- Bright front grille of a desk fan, the first thing a buyer sees. It keeps fingers off the blades and must not come off by hand.
- Datum: the fan's axis, z forward.
- Basket behind it: seat at z = 14.5, with pads at radius 68.8 to centre the grille. Its rim has a bore of radius 69.2, is 2 mm thick and ends at z = 3.5.
- Five slots inside the rim, 5.6 mm wide, at 90° and every 72° from there, run from the seat to behind the rim.
- Impeller: hub Ø36 with its front at z = 17.5.
- A round badge, Ø27 x 0.5 mm, sits in the middle.
- An 8.6 mm test finger must not pass; 30 N on the middle must not push it onto the impeller.
- Yearly need: 200,000.

ABS is chosen because it moulds fine spokes and takes chrome well.

The 46 spokes stand 9.1 mm apart at the ring and are 1.4 mm wide there, so 7.6 mm stays open. They are ovals, 6 mm deep at the hub and 3 mm further out, because the 30 N bends them front to back. The hub's back is 4.5 mm in front of the impeller. I estimate that the load uses about half of that, to be tested.

Five hooks 4.5 mm wide go down the slots and snap behind the rim. From seat to catch they measure 11.3 mm against the rim's 11, so 0.3 mm is left to click in. The barbs are square and reach out 0.8 mm, so a pull does not cam them free. Springing a 1.2 mm hook in by 0.8 mm strains it 1.1 %. Bare ABS bears that, but chrome plate cracks and can take the hook with it, so the hooks are masked before chroming. The strain is highest at the root, so the mask also reaches 1 mm up the ring's outer face, where the rim hides its edge.

The snap alone would let the grille be taken off by hand: the slots are open behind the rim, and a fingertip there presses a bare hook free with 2 to 3 N. Each hook is therefore fixed with a drop of thick epoxy, put in from behind once the grille is on, which fills the slot round the hook's tip. The tip's two sides give it some 8 mm² of bare ABS to hold. At 3 MPa, my estimate for epoxy on ABS, that is 24 N, and the slot's sides take most of a fingertip's push. The grille then can't be taken off for cleaning or repair either.

The mould is fed at the centre. The sprue is drilled out to 4 mm before chroming, and the badge covers the hole.

The model, in CadQuery:

```python
"""Guard."""

import cadquery as cq
from math import radians, sqrt, tan


def slope(angle):
    return tan(radians(angle))


WALL = 1.8
DRAFT = 1
RIB_DRAFT = 0.6
PLAY = 0.15
RIM_R = 71.2
RIM_BORE_R = 69.2
RIM_BACK = 3.5
GUARD_SEAT = 14.5
SPOKES, SPOKE_OFFSET, SPOKE_WIDTHS, SPOKE_DEPTHS, SPOKE_PHASE = 46, 6.3, (1, 1.4), (6, 3), 91
SPOKE_PATH = [(14.6, 25.5), (53, 22.8), (67.5, 16.4)]  # radius and height of the root, the start of the bend and the end
GUARD_R, GUARD_RING_W, GUARD_FRONT = 68.7, 2.3, 18.5
BOSS_R, BOSS_BACK, BOSS_FRONT, BADGE_D, BADGE_T = 15.5, 22, 29, 27, 0.5
HOOKS, HOOK_W, HOOK_TIP_W, HOOK_T, BARB, BARB_L, SPRUE_HOLE = 5, 4.5, 1.2, 1.2, 0.8, 3.2, 4
BARB_ROOM, BARB_LAND = 0.3, 0.6  # each barb passes the cage's rim with room to click in


def turned(points, rounds=()):
    """A solid of revolution about z from (radius, height) points; rounds: (index of a point, radius)."""
    profile = cq.Sketch().polygon([*points, points[0]])
    for k, radius in rounds:
        corner = cq.selectors.NearestToPointSelector((*points[k], 0))
        profile = profile.reset().vertices(corner).fillet(radius)
    return cq.Workplane("YZ").placeSketch(profile.reset()).revolve(360, (0, 0, 0), (0, 1, 0))


drilled = True

root, knee, end = (cq.Vector(sqrt(r**2 - SPOKE_OFFSET**2), -SPOKE_OFFSET, z) for r, z in SPOKE_PATH)
spoke = (
    cq.Workplane(cq.Plane(origin=root, xDir=(0, 1, 0), normal=knee - root))
    .ellipse(SPOKE_WIDTHS[0] / 2, SPOKE_DEPTHS[0] / 2)
    .workplane(offset=(knee - root).Length)
    .ellipse(SPOKE_WIDTHS[1] / 2, SPOKE_DEPTHS[1] / 2)
    .loft()
    .faces(">X")
    .wires()
    .toPending()
    .sweep(cq.Edge.makeTangentArc(knee, knee - root, end))
)

# a springy arm lies against the cage's rim, and its square barb catches behind it; its pointed tip finds the slot;
# the hooks are masked before chroming, and epoxy locks each in its slot once the guard is on
heel, catch, face = GUARD_SEAT + 1, RIM_BACK - BARB_ROOM, RIM_BORE_R
land, tip = catch - BARB_LAND, catch - BARB_L
flank = [(HOOK_W / 2, heel), (HOOK_W / 2 - (heel - land) * slope(RIB_DRAFT), land), (HOOK_TIP_W / 2, tip)]
hook = turned([(GUARD_R - HOOK_T - 0.1, heel), (GUARD_R - 0.5, heel), (GUARD_R, GUARD_SEAT), (face, catch), (face + BARB, catch),
               (face + BARB, land), (face - 0.3, tip), (face - HOOK_T + 0.1, tip)]).intersect(
    cq.Workplane("YZ").polyline([(-y, z) for y, z in flank] + flank[::-1]).close().extrude(RIM_R)
)

bore, bed, rim = GUARD_R - GUARD_RING_W, BOSS_FRONT - BADGE_T, BADGE_D / 2 + PLAY
lean = (GUARD_FRONT - GUARD_SEAT) * slope(DRAFT)
boss = turned([(0, bed), (rim, bed), (rim, BOSS_FRONT), (BOSS_R - lean, BOSS_FRONT), (BOSS_R, root.z - 0.3), (BOSS_R - lean, BOSS_BACK),
               (BOSS_R - WALL + lean, BOSS_BACK), (BOSS_R - WALL, bed - WALL), (0, bed - WALL)], [(3, 0.9), (5, 0.3)])
ring = turned([(bore + lean, GUARD_SEAT), (GUARD_R, GUARD_SEAT), (GUARD_R - lean, GUARD_FRONT), (bore, GUARD_FRONT)], [(2, 0.6), (3, 0.8)])
guard = (
    boss.union(ring)
    .union(cq.Workplane("XY").polarArray(0, SPOKE_PHASE, 360, SPOKES).eachpoint(spoke.val()))
    .union(cq.Workplane("XY").polarArray(0, 90, 360, HOOKS).eachpoint(hook.val()))
)
if drilled:  # the sprue is drilled out, under the badge
    guard = guard.cut(cq.Workplane("XY").circle(SPRUE_HOLE / 2).extrude(BOSS_FRONT))

result = guard
```
